Background: belt wheels on a pool robot's steel side plates turn on short fixed axles. Four of the six also set the belt's tension, by being shifted before they are clamped.

Requirements, measured outward from the plate's outer face:
- The wheel has a 14.25 mm bore and a hub from 0.3 to 30 mm; it must stay on and turn freely.
- The plate is 3 mm thick. Its slots are 9.2 mm wide and 22.2 mm long for setting, or 14.2 mm long where the place is fixed. The axle must not turn in them.
- It is clamped from behind the plate by an M6 x 16 screw with a 1.5 mm conical washer.
- The belt loads the wheel with up to 200 N, 17 mm out.
- Nothing may reach beyond 34 mm.
- Chlorinated water, no grease.
- 12,000 a year.

One piece can be journal, end stop and clamp, so the axle is turned from 316 bar, which resists chlorinated water.

The journal is 14 mm across. The belt's 200 N at 17 mm make 3.4 N m, only 13 MPa in the tapped section. An 18 x 2 mm flange keeps the wheel on. It starts at 30.6 mm, so the wheel has 0.9 mm of end play.

Two milled flats, 9 mm apart, ride in the slot and stop the axle from turning with the wheel or the screw. They are 2.5 mm long, half a millimetre less than the plate's thickness, so the washer clamps the plate and not the axle's end. Beside the flats, about 35 mm² of shoulder bear on the plate. To keep it from lifting on one side, the load may act at most about 1.05 mm off centre, so the screw must pull with 3,400 / 1.05 = 3.2 kN, or 92 MPa there. Friction then holds the 200 N as well. The M6 thread is 16 mm deep, and the screw engages about 14 mm of it.

The model, in CadQuery:

```python
"""Wheel axle. z runs inward from the flange's inner face; the plate's outer face is at z = 30.6."""

import cadquery as cq

WHEEL_SLEEVE_D, WHEEL_SLEEVE_L, WHEEL_FLANGE_T, WHEEL_TAP, WHEEL_FLATS = 14, 30.6, 2, 16, (9, 2.5)

WHEEL_AXLE_L = WHEEL_SLEEVE_L + WHEEL_FLATS[1]
WHEEL_SLEEVE = [(WHEEL_SLEEVE_D / 2 - 0.4, WHEEL_AXLE_L), (WHEEL_SLEEVE_D / 2, WHEEL_AXLE_L - 0.4), (WHEEL_SLEEVE_D / 2, 0), (9, 0), (9, -WHEEL_FLANGE_T)]

tapped = [(r, WHEEL_AXLE_L - z) for r, z in ((0, WHEEL_TAP + 4.4), (2.5, WHEEL_TAP + 3.5), (2.5, WHEEL_TAP), (3, WHEEL_TAP), (3, 0))]
axle = (
    cq.Workplane("XZ")
    .polyline([*tapped, *WHEEL_SLEEVE, (0, -WHEEL_FLANGE_T)])
    .close()
    .revolve(360, (0, 0, 0), (0, 1, 0))
)
flats = (
    cq.Workplane("XY", origin=(0, 0, WHEEL_AXLE_L))
    .pushPoints([(side * (WHEEL_FLATS[0] / 2 + 2), 0) for side in (-1, 1)])
    .box(4, WHEEL_SLEEVE_D, 2 * WHEEL_FLATS[1])
)

result = axle.cut(flats)
```
